Two of these span a drone's legs, side by side, and carry its battery cage and its payload. Distances are from the middle of the span, the same on both sides.

1. Leg fittings: one M4 bolt at 143 mm. The end lies in a recess 18.4 mm wide that begins at 134 mm and closes at 152.2 mm.
2. Battery cage: 192 mm wide, standing on the bar, one M4 bolt at 83 mm.
3. Payload: one M5 bolt at 114 mm, with its nut within reach.
4. Each bar carries half of a 10 kg payload and half of 5 kg of battery and cage. In flight this can more than double; a landing at 1 m/s must leave no bend.
5. Outdoors. 100 a year.

Everything bolts to one flat face, so a laser-cut strip is enough. It is 3 mm thick, 304 mm long and 48 mm wide in the middle, tapering to 18 mm where it enters the leg fittings. The bending moment falls toward the ends, so the width can fall with it.

A slot of 130 x 20 mm takes about 21 g out of the middle. It is also the weakest section: about 1.5 N m at rest on the remaining 28 x 3 mm gives 35 MPa.

That looks low, but landing sets the material. 7075-T6 yields near 500 MPa, so the load may rise about fourteenfold before the bar stays bent; 6061-T6 would allow about eight.

The payload holes, 5.5 mm, lie outside the cage's wall at 96 mm, where fingers can hold a nut. Corners have a radius of 2 mm.

The part in CadQuery (millimetres):

```python
"""Cross bar."""

import cadquery as cq

CLEAR = {2: 2.4, 3: 3.4, 4: 4.5, 5: 5.5, 6: 6.6}
BAR, BAR_END_X, BAR_END_HALF, BAR_MID_X, BAR_MID_HALF, BAR_SLOT = 3, 152, 9, 70, 24, (130, 20)
BAR_BOLT_X, TRAY_BOLT_X, PAYLOAD_X = 143, 83, 114
BLOCK_X = 134
BOTH = (1, -1)

right = [(BAR_MID_X, -BAR_MID_HALF), (BLOCK_X - 2, -BAR_END_HALF), (BAR_END_X, -BAR_END_HALF), (BAR_END_X, BAR_END_HALF),
         (BLOCK_X - 2, BAR_END_HALF), (BAR_MID_X, BAR_MID_HALF)]

result = (
    cq.Workplane("XY")
    .polyline(right + [(-x, -y) for x, y in right])
    .close()
    .extrude(BAR)
    .edges("|Z")
    .fillet(2)
    .faces(">Z")
    .workplane(origin=(0, 0, 0))
    .slot2D(*BAR_SLOT)
    .cutThruAll()
    .pushPoints([(s * x, 0) for s in BOTH for x in (BAR_BOLT_X, TRAY_BOLT_X)])
    .hole(CLEAR[4])
    .pushPoints([(s * PAYLOAD_X, 0) for s in BOTH])
    .hole(CLEAR[5])  # payload holes, beside the cage where a nut can be held
)
```
